Holds a lithium cell down in a toy that children will drop. The datum is the cell's axis, which lies level.
- Cell: 14.4 mm across, 52 mm long, 17 g, with a thin plastic sleeve that must not be cut.
- A squeezed foam pad pushes the cell up from below.
- Two posts, 11.5 mm to each side of the axis, with tops level with it, take 2.3 mm screws with 4.4 mm heads.
- Load: a 0.85 m fall that stops in 4 mm, so about 210 g, or 35 N straight up on this part.
- The cell can be changed in a repair, so the part must come off and go back on.
- 100,000 a year.

A fall pulls the cell away from its bed with 35 N, so each foot carries 17.5 N. The screw is 2.9 mm from the arch's outside, which puts 51 N mm on the foot. Beside the screw's hole, that is 5.4 mm wide and 1.5 mm thick: 51/2.0 = 25 MPa. ABS takes about 40, and it is moulded in a straight pull.

The arch is a half round of 7.2 mm radius, the cell's own, and 1.4 mm thick. It spreads the load over 8 mm of the sleeve instead of an edge. The foam below presses the cell into it, so nothing rattles and small differences between cells don't matter.

The feet lie level with the cell's axis, so the strap is exactly half a ring and the core leaves it freely. Over the feet it is 30 mm long. The 2.6 mm holes leave 0.7 mm between screw head and arch.

The part in CadQuery (millimetres):

```python
"""Cell strap."""

import cadquery as cq

WALL, THIN, DRAFT = 1.5, 1.4, 1
CLEAR_D = 2.6
CELL_D = 14.4
STRAP_SPAN = 23
STRAP_L = 30
STRAP_W = 8


def plan(length, width, corner):
    return cq.Sketch().rect(length, width).vertices().fillet(corner)


def holes(d, places, low, high):
    return cq.Workplane("XY", origin=(0, 0, low)).pushPoints(places).circle(d / 2).extrude(high - low)


def strap_arch():
    return cq.Workplane("XZ").circle(CELL_D / 2).extrude(STRAP_W / 2 + 1, both=True)


strap = (
    cq.Workplane("XZ")
    .circle(CELL_D / 2 + THIN)
    .extrude(STRAP_W / 2, both=True)
    .union(cq.Workplane("XY").box(2 * STRAP_SPAN, STRAP_W, WALL, centered=(True, True, False)))
    .intersect(cq.Workplane("XY").placeSketch(plan(STRAP_L, STRAP_W, 2)).extrude(CELL_D, taper=DRAFT))
    .cut(strap_arch())
    .cut(holes(CLEAR_D, [(-STRAP_SPAN / 2, 0), (STRAP_SPAN / 2, 0)], 0, CELL_D))
)

result = strap
```
